The sloped plastic cover on top of a robot has a service port that stays shut in this build, and a plug is needed to close it. The port is an arch, 18 mm wide, that runs 27 mm up the slope from the cover's foot and is open at the bottom. The cover's wall is ABS, 3 mm thick, and leans at 45 degrees over a flat roof sheet. The cover stands on blocks inside it, which keep its foot 0.1 mm above the sheet. The plug goes in from inside before the cover is set on the roof, and must neither fall out nor hold the cover off the roof. From outside it should look like a neat black arch. It bears no load and keeps out dust. One goes on each robot, 100 a year.

At 100 a year a mould can't pay for so small a piece, so it is printed in black ABS, which also bonds to the ABS cover.

The plug follows the arch with 0.3 mm of clearance and is 3 mm thick, so its face is level with the cover. Behind it a flange, 1.6 mm thick, reaches 3 mm past the port at the sides and top. It stops the plug from going through, covers the gap against dust and gives the adhesive its area. The piece is printed standing on this flange, so it needs no supports.

The foot is the awkward end, since the roof meets the slope at 45 degrees. I cut plug and flange along that angle, about 0.3 mm clear of the roof, so the cover still sits down. The outer face starts 1.2 mm up the slope, which blunts what would be a feather edge. No flange covers this end, so by itself the plug would leave a slit about 0.3 mm high and 18 mm wide, which lets dust in. A bead of black neutral-cure silicone closes it, laid from outside across the whole width once the cover is screwed to the roof. The blunted edge leaves a groove for the bead, about 0.9 mm high at its mouth. Before the cover is taken off the roof again, the bead is cut with a knife, and a new one is laid afterwards.

CAD program (CadQuery, mm):

```python
"""Port blank. Shuts the cover's service port; z = 0 is its outer face, and y runs up the slope from the cover's foot."""

import cadquery as cq

WALL = 3
PORT_W, PORT_L, PORT_LAND = 18, 27, 1.2


def port_plate(margin, start, top, thickness):
    half = PORT_W / 2 + margin
    return (
        cq.Workplane("XY", origin=(0, start, top - thickness))
        .box(2 * half, PORT_L + margin - start, thickness, centered=(True, False, False))
        .edges("|Z and <Y")
        .fillet(2)
        .edges("|Z and >Y")
        .fillet(half - 0.5)
    )


blank = port_plate(-0.3, PORT_LAND, 0, WALL).union(port_plate(3, WALL, -WALL, 1.6))

# parallel to the roof, 0.2 above the cover's foot; a bead of silicone fills the slit at assembly
foot = (
    cq.Workplane("YZ")
    .polyline([(0.3, 0), (0.3, -6), (6.3, -6)])
    .close()
    .extrude(PORT_W, both=True)
)

result = blank.cut(foot)
```
